Only one drawer of a cabinet may open at a time. This part, on a drawer's right side, works two steel tabs on upright bars. Datum: the tabs' rear edges with the drawer shut, and the upper tab's underside at rest.

- The drawer wall is flat steel. The bars are 18.5 mm from it; their tabs reach to 5.5 mm from it and are 10 mm long in the direction of travel. From 9 mm to the rear, the part also passes the case's uprights, which stand 13.2 mm from the wall.
- The lower tab's top is 16.5 mm down.
- As the drawer opens, the upper tab rises 10 mm and stays up over the full 400 mm of travel. The lower tab stays down.
- If another drawer has raised the lower tab by 10 mm, this drawer stops within 4 mm.
- Pushed in from outside, the part finds its own way between the tabs.
- Fixing: 4 mm rivets at 17, 137, 257 and 377 mm, 2.5 mm down.
- Room to the rear: 450 mm.
- Pull: 100 N. 10 to 35 °C, 50,000 openings, no grease. 60,000 a year.

Sliding on steel tabs without grease points to acetal, injection moulded. The rail is 25 mm high: its top lies 10 mm above the resting tab, and its underside 1.5 mm over the lower one. At 12 mm wide it overlaps the tabs by 6.5 mm and clears the uprights by 1.2 mm.

Three shapes do the work. A 30 degree ramp at the front lifts the upper tab after 1 mm of play. Below it, a square face meets a raised lower tab after 3 mm. The top runs level to 400 mm, and then a pointed tail slopes down to 426 mm, which parts the tabs when the drawer is put in.

A solid bar of this section would sink and warp in moulding. The rail is a trough with a 2.8 mm web, 2.5 mm walls and 1.4 mm ribs every 30 mm; walls and ribs are drafted 1 degree.

Over 360 mm and 25 K, acetal grows about 0.9 mm more than steel. The first rivet hole is round and locates the rail; the others are 6 mm slots.

The part in CadQuery (millimetres):

```python
"""Right rail. z = 0 is its open side; its web lies on the drawer wall at z = -12."""

from math import radians, tan
import cadquery as cq

RIVET_HOLE = 4.3
STROKE = 400
RAIL_H = 25
RAIL_W = 12
RAIL_WEB = 2.8
RAIL_WALL = 2.5
RIB_T = 1.4
RIB_PITCH = 30
LIFT, RAMP_ANGLE, BEAK, TAIL_DROP = 10, 30, 2, 15
RAMP_PLAY = 1
FACE_PLAY = 3
RAIL_RIVETS, RAIL_SLOT = [17 + 4 * n * RIB_PITCH for n in range(4)], 6  # the first locates the rail, the others stand in slots
DRAFT = 1


def rail_outline():
    """A rail from the side: x runs rearward from the tabs, and y = 0 is its top."""
    slope = tan(radians(RAMP_ANGLE))
    beak, tail = -LIFT - (BEAK + RAMP_PLAY) * slope, STROKE + TAIL_DROP / slope
    points = [
        (RAMP_PLAY + LIFT / slope, 0), (-BEAK, beak),  # the ramp lifts the upper tab
        (FACE_PLAY, beak - (BEAK + FACE_PLAY) * slope), (FACE_PLAY, -RAIL_H),  # the square face meets a raised lower tab
        (tail - (RAIL_H - TAIL_DROP) / slope, -RAIL_H), (tail, -TAIL_DROP), (STROKE, 0),  # the tail parts the tabs as a drawer is put in
    ]
    return cq.Wire.makePolygon([cq.Vector(x, y, 0) for x, y in points], close=True)


def rail_pockets():
    cells = (
        cq.Sketch()
        .face(rail_outline().offset2D(-RAIL_WALL, "intersection")[0])
        .push([(x + RIB_PITCH / 2, 0) for x in range(RAIL_RIVETS[0], STROKE, RIB_PITCH)])
        .rect(RIB_T, 2 * RAIL_H, mode="s")
        .reset()
        .vertices()
        .fillet(RAIL_WALL / 3)
        .reset()
    )
    return (
        cq.Workplane("XY")
        .placeSketch(cells)
        .extrude(RAIL_WEB - RAIL_W, taper=DRAFT)
        .faces("<Z")
        .edges()
        .fillet(RAIL_WALL / 5)
    )


rim = cq.Sketch().face(rail_outline()).vertices().fillet(RAIL_WALL / 2).reset()

rail = (
    cq.Workplane("XY")
    .placeSketch(rim)
    .extrude(-RAIL_W, taper=DRAFT)
    .cut(rail_pockets())
)

rivet_holes = (
    cq.Workplane("XY")
    .center(RAIL_RIVETS[0], -RAIL_H / 2)
    .circle(RIVET_HOLE / 2)
    .extrude(-RAIL_W)
)
rivet_slots = (
    cq.Workplane("XY")
    .pushPoints([(x, -RAIL_H / 2) for x in RAIL_RIVETS[1:]])
    .slot2D(RAIL_SLOT, RIVET_HOLE)
    .extrude(-RAIL_W)
)

result = rail.cut(rivet_holes).cut(rivet_slots)
```
